- Upper left hand rail of a gait trainer, gripped by patients and wiped with disinfectant.
- Datum: the machine's middle at the rail's root; lengths forward. Left is as seen from in front, looking at the machine.
- Root: slides over a steel axle of 26.8 mm that points left and ends 170 mm out. The rail begins 36 mm out, and a vertical 12 mm pin holds it 50 mm out.
- The hand run lies 275 mm out, at the same height, and goes 880 mm forward. There the rail turns down and meets a pipe elbow 150 mm below.
- An aluminium track, hollowed underneath to a radius of 16 mm, lies on the run. Its five M4 screws are 140, 305, 470, 635 and 800 mm forward.
- A stay supports the run from below at 405 mm.
- Load: 1,350 N down, 835 mm forward.
- 30 a year.

One tube bent twice gives the hand an unbroken surface and saves a welded joint at each corner. I choose 304 stainless, polished, because it stands up to daily disinfectant without a coating to wear off.

The track asks for 32 mm outside. A 2.5 mm wall leaves a 27 mm bore, a sliding fit on the axle. Both bends have a 50 mm centre-line radius, made over a mandrel. The first begins 225 mm out, 55 mm beyond the axle's end, so the axle lies only in straight tube.

With the stay and the frame below sharing the load, I estimate about 130 MPa beside the rear bend, against a yield of 205; this needs a load test.

The track's screws need more thread than the wall offers, so five holes take M4 rivet nuts. They are countersunk a little deeper than usual, to keep the heads within the tube's curve. The pin hole goes through both walls.

CAD program (CadQuery, mm):

```python
"""Left top rail. x = 0 is the machine's middle, left is -x and forward is -y; the root's axis lies at y = -50, z = 0."""

import math
import cadquery as cq

RIVET_NUT, RIVET_HEAD = {4: (6.1, 10, 4.5), 6: (9.1, 14, 6.5), 8: (11.1, 16.5, 8)}, 1.2  # hole, length, thread; depth of the countersunk head


def tan(a):
    return math.tan(math.radians(a))


TUBE_D, TUBE_WALL, TUBE_BEND = 32, 2.5, 50
RAIL_X, CROSS_TUBE_Y, RAIL_Z, RAIL_FRONT, ELBOW_Z = 275, -50, (783, 1083), -930, 916
ELBOW_TURN = 55
ELBOW_R = 32
ELBOW_RUN = ELBOW_R * tan(ELBOW_TURN / 2)
CORE_BOSS = (38, 70, 27)  # diameter, length and reamed bore of the boss that holds the axle in the machine's middle
CROSS_TUBE_X = CORE_BOSS[1] / 2 + 1  # the rail begins here, 1 mm beyond the boss
CORE_PIN, CORE_PIN_X = (12, 35, 2.5), 50  # diameter, length and wall of the spring pins, ISO 8752
TRACK_SCREWS_Y, TRACK_NUT_SUNK = (-850, -685, -520, -355, -190), 0.6  # the nuts' heads lie within the tube's curve


def bent_path(points, radius):
    """A line through the points, with its corners rounded."""
    points = [cq.Vector(*p) for p in points]
    edges, start = [], points[0]
    for before, corner, after in zip(points, points[1:], points[2:]):
        way_in, way_out = (corner - before).normalized(), (after - corner).normalized()
        # the bends are square, so each begins and ends one radius from its corner
        bend_start, bend_end = corner - way_in * radius, corner + way_out * radius
        edges.append(cq.Edge.makeLine(start, bend_start))
        edges.append(cq.Edge.makeTangentArc(bend_start, way_in, bend_end))
        start = bend_end
    edges.append(cq.Edge.makeLine(start, points[-1]))
    return cq.Wire.assembleEdges(edges)


TOP_RAIL = [
    (-CROSS_TUBE_X, CROSS_TUBE_Y, 0),
    (-RAIL_X, CROSS_TUBE_Y, 0),
    (-RAIL_X, RAIL_FRONT, 0),
    (-RAIL_X, RAIL_FRONT, ELBOW_Z + ELBOW_RUN - RAIL_Z[1]),
]

rail = (
    cq.Workplane("YZ", origin=TOP_RAIL[0])
    .circle(TUBE_D / 2)
    .circle(TUBE_D / 2 - TUBE_WALL)
    .sweep(bent_path(TOP_RAIL, TUBE_BEND))
)

# Countersunk holes for blind rivet nuts, which give a tube's wall a full thread.
top = cq.Workplane("XY", origin=(0, 0, TUBE_D / 2))
nut_hole = RIVET_NUT[4][0]
rail = (
    rail.copyWorkplane(top)
    .pushPoints([(-RAIL_X, y) for y in TRACK_SCREWS_Y])
    .cskHole(nut_hole, nut_hole + 2 * (RIVET_HEAD + TRACK_NUT_SUNK), 90, depth=2 * TUBE_WALL)
)

rail = (
    rail.copyWorkplane(top)
    .pushPoints([(-CORE_PIN_X, CROSS_TUBE_Y)])
    .hole(CORE_PIN[0], TUBE_D)
)

result = rail
```
